Please design the piston for a double-acting air cylinder, bore 125 mm. Take the face on the rod side as datum. The rod is 36 mm with a square shoulder, and below that an M20 x 1.5 thread 25 mm long, the first 2.5 mm of it relief. It has to be centred by its outside, not by the thread. The piston carries three bought rings: a seal 125 x 115 for a 6 mm groove, a wear strip 9.8 x 1.55, and a magnet ring 123 x 113 x 5.8 that switches outside the tube must sense. It pushes with 8,100 N and pulls with 7,430 N, and no air may leak through the rod joint. There is 45 mm of length available. We build 400 cylinders a year.

The switches have to sense the magnet through the wall, so the piston is aluminium, which doesn't divert the field as steel would. It is turned from 6061-T6, with the outside, grooves and rod socket in one chucking so that they share one axis.

At 124.4 mm it clears the bore by 0.3 mm all round. The wear groove's root is 121.8 mm, so the strip stands 0.25 mm proud and keeps metal off the bore. The three grooves, with lands of 3 and 3.5 mm between them, fit in a height of 40 mm.

The rod's shoulder sits in a 36 mm pilot 3 mm deep, which centres it and takes the push. The thread takes the pull: about 20 mm engaged gives some 630 mm² in shear, or 12 MPa. The threaded hole is blind and leaves a 7 mm floor, so air can't pass along the thread. Two 6 mm holes, 90 mm apart in the underside, take a pin spanner.

The part in CadQuery (millimetres):

```python
"""Piston. Its underside is z = 0; the datum, the face on the rod side, is at z = 40."""

import cadquery as cq

LEAD_IN = 0.5
BORE = 125
PISTON_D, PISTON_H = BORE - 0.6, 40
WEAR_GROOVE = (121.8, 6, 10)  # root diameter, height on the piston, width
MAGNET_GROOVE = (113, 19, 6)
SEAL_GROOVE = (115, 28.5, 6)
PISTON_PILOT = 3
PISTON_THREAD_D = 20
PISTON_HOLE_DEPTH = 33
SPANNER_HOLE_D, SPANNER_HOLE_R, SPANNER_HOLE_DEPTH = 6, 45, 8
ROD_NOMINAL = 36


def half_section(points):
    """The half section of a round piece, from (diameter, z) corners."""
    return cq.Workplane("XZ").polyline([(d / 2, z) for d, z in points]).close()


def band(inner, outer, z, width):
    """A plain ring or groove."""
    return cq.Workplane("XY", origin=(0, 0, z)).circle(outer / 2).circle(inner / 2).extrude(width)


PISTON_SOCKET = [(ROD_NOMINAL + 2 * LEAD_IN, PISTON_H), (ROD_NOMINAL, PISTON_H - LEAD_IN), (ROD_NOMINAL, PISTON_H - PISTON_PILOT)]

piston = cq.Workplane("XY").circle(PISTON_D / 2).extrude(PISTON_H).edges("%CIRCLE").chamfer(2 * LEAD_IN)
for root, z, width in (WEAR_GROOVE, MAGNET_GROOVE, SEAL_GROOVE):
    piston = piston.cut(band(root, BORE, z, width))

socket = half_section([(0, PISTON_H), *PISTON_SOCKET, (0, PISTON_H - PISTON_PILOT)]).revolve(360, (0, 0), (0, 1))
piston = piston.cut(socket)

result = (
    piston.faces(">Z")
    .workplane(origin=(0, 0, PISTON_H))
    .hole(PISTON_THREAD_D, PISTON_HOLE_DEPTH)
    .faces("<Z")
    .workplane(origin=(0, 0, 0))
    .pushPoints([(-SPANNER_HOLE_R, 0), (SPANNER_HOLE_R, 0)])
    .hole(SPANNER_HOLE_D, SPANNER_HOLE_DEPTH)
)
```
